- Fixed mask over a turning valve flag: it hides the flag except through two windows.
- Datum: lid top z = 0, flag axis z; mm.
- The windows face +x and −x, each ±40° wide.
- Flag below: hemisphere of radius 21, centred on the datum, cut off below z = 2 and turning 90°.
- Clear dome above: 23 inside radius. Over each window a panel stands in to radius 22.3, with its edges 0.1 to 0.2 inside the window's.
- The dome is screwed to the lid; the shroud gets no screws or glue of its own and must not turn.
- Dry and unloaded, under the sealed dome.
- 3,000 a year.

The mask lives between a flag of radius 21 mm and a dome of 23 mm. I make it a black ABS half shell, 22.9 mm outside and 1.2 mm thick. That leaves 0.1 mm to the dome and 0.7 mm to the moving flag.

It needs no fastener. Its foot stands on the lid, the dome covers it, and the dome's two panels reach 0.6 mm into the window openings and stop it turning.

Each window is an 80° sector. Solid sectors between them and a small crown in the middle keep the shell in one piece. The cavity shuts off on the round core in the windows, so the mould needs no side cores.

A moulding gate leaves a stub that could foul the close-fitting dome. The back of the foot therefore has a flat, sunk 0.5 mm, where the gate sits. The inside is flattened to match, leaving 1 mm of wall and 0.5 mm to the flag's lower edge, which is 20.9 mm from the axis.

The model, in CadQuery:

```python
"""Shroud."""

from math import cos, radians, sin, tan
import cadquery as cq

GATE_SINK = 0.5  # room for a gate's vestige
DOME_R = 25
DOME_WALL = 2
WINDOW = 40
SHROUD_R = DOME_R - DOME_WALL - 0.1


def polar(r, angle):
    return r * cos(radians(angle)), r * sin(radians(angle))


def half_ball(r, back):
    """The upper half of a ball, cut flat at y = back."""
    behind = cq.Workplane("XZ", origin=(0, back, 0)).rect(4 * r, 4 * r).extrude(-r)
    return cq.Workplane("XY").sphere(r, angle1=0).cut(behind)


def windows(angle):
    """Two sectors about the x axis, widening upwards by 1 degree of draft."""
    sector = (
        cq.Workplane("XY", origin=(0, 0, DOME_R))
        .polyline([polar(7, -angle), polar(2 * DOME_R, -angle), polar(2 * DOME_R, angle), polar(7, angle)])
        .close()
        .offset2D(DOME_R * tan(radians(1)), "intersection")
        .extrude(-DOME_R, taper=1)
    )
    return sector.mirror("YZ", union=True)


flat = SHROUD_R - GATE_SINK  # at the back of the foot, keeps the gate off the dome
room = half_ball(SHROUD_R - 1.2, flat - 1)
shroud = half_ball(SHROUD_R, flat).cut(room).cut(windows(WINDOW))

result = shroud
```
